When a loader head is hung on its gantry ram, a spacer between them is machined to level the head. Below it lies an aluminium frame, 320 × 250 mm outside with a 236 × 160 window. From its centre the frame has M6 threads, 14 mm deep, at (±140, ±36) and M12 threads at (±100, ±102), which the ram's screws must reach. Two 10 mm dowels, pressed into the frame at (−50, −102) and (50, 102), rise 24 mm and must still enter the ram's flange by at least 9 mm. Their spacing may differ from the spacer's by 0.07 mm. The spacer stays with the frame when the ram is unscrewed. Head and workpiece weigh at most 100 kg. 25 a year.

It is a clamped plate that only carries pressure, so 6061 does, milled to the frame's outline and window. At 14 mm thick it lets the dowels stand 10 mm into the flange and leaves metal to skim.

Two round holes would not go over two fixed dowels with 0.07 mm of scatter. The plate therefore has one reamed 10 mm hole at (−50, −102) and, at the other dowel, a slot 12.05 × 10.05 mm along the line between them. That gives 1 mm of room each way along the line and little play across it.

Four countersunk M6 screws hold the plate to the frame with their heads flush. Skimming is best done on the underside, as it then leaves the countersinks alone. The ram's screws pass through 13.5 mm holes. Both dowel openings have 0.5 mm lead-ins on both faces.

The model, in FreeCAD:

```python
"""Fitting plate."""

import FreeCAD as App
import Part
from FreeCAD import Vector

UP = Vector(0, 0, 1)
DOWN = Vector(0, 0, -1)
BOTH = (-1, 1)
CLEAR = {6: 6.6, 12: 13.5}
COUNTERSUNK = 2.24  # head diameter over thread diameter, ISO 10642
LEAD = 0.5  # lead-in of seats and reamed holes
ADAPTER_L = 320
ADAPTER_W = 250
ADAPTER_CORNER = 6
FITTING_T = 14
WINDOW_L, WINDOW_W, WINDOW_R = 236, 160, 20
ADAPTER_SCREW_X = 140
ADAPTER_SCREW_Y = 102
FITTING_SCREW_Y, RAM_SCREW_X, RAM_DOWEL_X = 36, 100, 50
DOWEL_SLOT_L = 12
FITTING_SLOT_PLAY = 0.05  # across the second dowel's slot


def lead_ins(d, out, points, lead=LEAD):
    return [Part.makeCone(d / 2 + lead, d / 2, lead, p, -out) for p in points]


def drilled(d, depth, out, points, lead=0):
    holes = [Part.makeCylinder(d / 2, depth, p, -out) for p in points]
    if lead:
        holes += lead_ins(d, out, points, lead)
    return holes


def reamed(d, depth, out, points):
    return drilled(d, depth, out, points, lead=LEAD)


def countersunk(size, thickness, out, points):
    return drilled(CLEAR[size], thickness, out, points, lead=(COUNTERSUNK * size - CLEAR[size]) / 2)


FITTING_SCREWS = [(s * ADAPTER_SCREW_X, t * FITTING_SCREW_Y) for s in BOTH for t in BOTH]
RAM_SCREWS = [(s * RAM_SCREW_X, t * ADAPTER_SCREW_Y) for s in BOTH for t in BOTH]
RAM_DOWELS = [(s * RAM_DOWEL_X, s * ADAPTER_SCREW_Y) for s in BOTH]
FITTING_HOLES = [
    *drilled(CLEAR[12], FITTING_T, UP, [Vector(x, y, FITTING_T) for x, y in RAM_SCREWS]),
    *reamed(10, FITTING_T, UP, [Vector(*RAM_DOWELS[0], FITTING_T)]),
    *lead_ins(10, DOWN, [Vector(*RAM_DOWELS[0], 0)]),
    *countersunk(6, FITTING_T, UP, [Vector(x, y, FITTING_T) for x, y in FITTING_SCREWS]),
]


def centred_box(length, width, height):
    return Part.makeBox(length, width, height, Vector(-length / 2, -width / 2, 0))


def upright_edges(shape):
    return [e for e in shape.Edges if e.BoundBox.ZLength > 1]


def adapter_blank(thickness):
    outline = centred_box(ADAPTER_L, ADAPTER_W, thickness)
    outline = outline.makeChamfer(ADAPTER_CORNER, upright_edges(outline))
    window = centred_box(WINDOW_L, WINDOW_W, thickness)
    window = window.makeFillet(WINDOW_R, upright_edges(window))
    return outline.cut(window)


def dowel_slot(dowels, play=0):
    """Lies along the line of the two dowels."""
    at = Vector(*dowels[1], 0)
    along = Vector(at).normalize()
    r = (10 + play) / 2
    tip = along * r
    side = UP.cross(along) * r
    a = at - along * ((DOWEL_SLOT_L - 10) / 2)
    b = at + along * ((DOWEL_SLOT_L - 10) / 2)
    slot = [
        Part.LineSegment(a - side, b - side),
        Part.Arc(b - side, b + tip, b + side),
        Part.LineSegment(b + side, a + side),
        Part.Arc(a + side, a - tip, a - side),
    ]
    return Part.Face(Part.Wire([c.toShape() for c in slot]))


def make_fitting_plate():
    """Is skimmed at installation to level the head; the ram's screws pass through it"""
    plate = adapter_blank(FITTING_T)
    plate = plate.cut(dowel_slot(RAM_DOWELS, FITTING_SLOT_PLAY).extrude(UP * FITTING_T))
    x, y = RAM_DOWELS[1]
    slot_rims = [
        e for e in plate.Edges
        if e.BoundBox.ZLength < 0.01
        and abs(e.CenterOfMass.x - x) < DOWEL_SLOT_L
        and abs(e.CenterOfMass.y - y) < DOWEL_SLOT_L
    ]
    plate = plate.makeChamfer(LEAD, slot_rims)
    for hole in FITTING_HOLES:
        plate = plate.cut(hole)
    return plate.removeSplitter()


result = make_fitting_plate()
Part.show(result)
```
